- Job: stiffen the corner between the horizontal shelf and the vertical back plate of a wafer robot's lift carriage. Two per robot, 600 a year.
- Datum: the corner line under the shelf, in the gusset's mid-plane.
- Shelf: 20 mm thick, with M5 screws coming down 27.5 and 59.5 mm ahead of the corner. It is itself screwed to the back 10 mm above the corner.
- Back plate: reaches 57 mm below the corner, with M5 screws coming forward 22 and 42 mm down.
- Room: with the lift down, a fixed screw support stands 7 mm from the mid-plane on one side.
- Load, leaving out the push of the lift drive's own inertia: 26 kg, centred 67.5 mm ahead of the back, meets the end buffers at 0.5 m/s and stops in 3 mm. As a spring stop that is 26 × 0.5² / 0.003 × 0.0675 / 2 = 73 N m per corner, up or down.
- Cleanroom air, 15 to 35 °C.

A hard stop tries to fold the shelf against the back, and the gusset has to hold that angle. I mill it from 6061-T6, because it rides on the lift, and anodise it. Both seating edges are cut in one set-up, since they decide how square the shelf stands.

The legs are 66 mm along the shelf and 52 mm down the back, which ends 5 mm short of the back's lower edge. The lower back screw is then 52 mm below the shelf's own screws, so 73 N m pulls it with at most 73 / 0.052 = 1.4 kN.

At 10 mm thick, the gusset leaves 2.5 mm beside each M5 thread and 2 mm to the fixed screw support.

The outer corner is cut off obliquely, which saves rising mass. Both ends stay 16 mm deep, so the 12 mm blind threads keep metal around them.

CAD program (FreeCAD, mm):

```python
"""Gusset. Its origin is the corner between shelf and back."""

import FreeCAD as App
import Part
from FreeCAD import Vector

SHEET = 1.5
PITCH = {2: 0.4, 2.5: 0.45, 3: 0.5, 4: 0.7, 5: 0.8, 6: 1, 8: 1.25}
WIDTH = 250
HALF = WIDTH / 2
INSIDE = HALF - SHEET
UPRIGHT_T = 16
UPRIGHT_Y = INSIDE - UPRIGHT_T
BLOCK_H = 28
BACK_T = 12
BACK_Y = UPRIGHT_Y - BLOCK_H - BACK_T
SHELF_Z = 84
GUSSET_T, GUSSET_L, GUSSET_H, GUSSET_TIP = 10, 66, 52, 16
GUSSET_TOP_Y, GUSSET_BACK_Z = [8, 40], [42, 62]
UP = Vector(0, 0, 1)
REAR = Vector(0, 1, 0)


def spots(points, level, way=UP):
    """Places on the face at level that looks that way; points are its two other coordinates."""
    axis = 2 if way == UP else 1
    return [(Vector(*p[:axis], level, *p[axis:]), way) for p in points]


def drill(shape, places, d, depth, point=False):
    for place, way in places:
        inward = way * -1
        shape = shape.cut(Part.makeCylinder(d / 2, depth, place, inward))
        if point:
            shape = shape.cut(Part.makeCone(d / 2, 0, 0.3 * d, place + inward * depth, inward))
    return shape


def tap(shape, places, m, depth):
    """A blind thread, its core drilled two pitches further."""
    shape = drill(shape, places, m - PITCH[m], depth + 2 * PITCH[m], point=True)
    return drill(shape, places, m, depth)


outline = [(0, 0), (-GUSSET_L, 0), (-GUSSET_L, -GUSSET_TIP), (-GUSSET_TIP, -GUSSET_H), (0, -GUSSET_H), (0, 0)]
profile = Part.makePolygon([Vector(-GUSSET_T / 2, y, z) for y, z in outline])
gusset = Part.Face(profile).extrude(Vector(GUSSET_T, 0, 0))
gusset = tap(gusset, spots([(0, y - BACK_Y) for y in GUSSET_TOP_Y], 0) + spots([(0, z - SHELF_Z) for z in GUSSET_BACK_Z], 0, REAR), 5, 12)

result = gusset
Part.show(result)
```
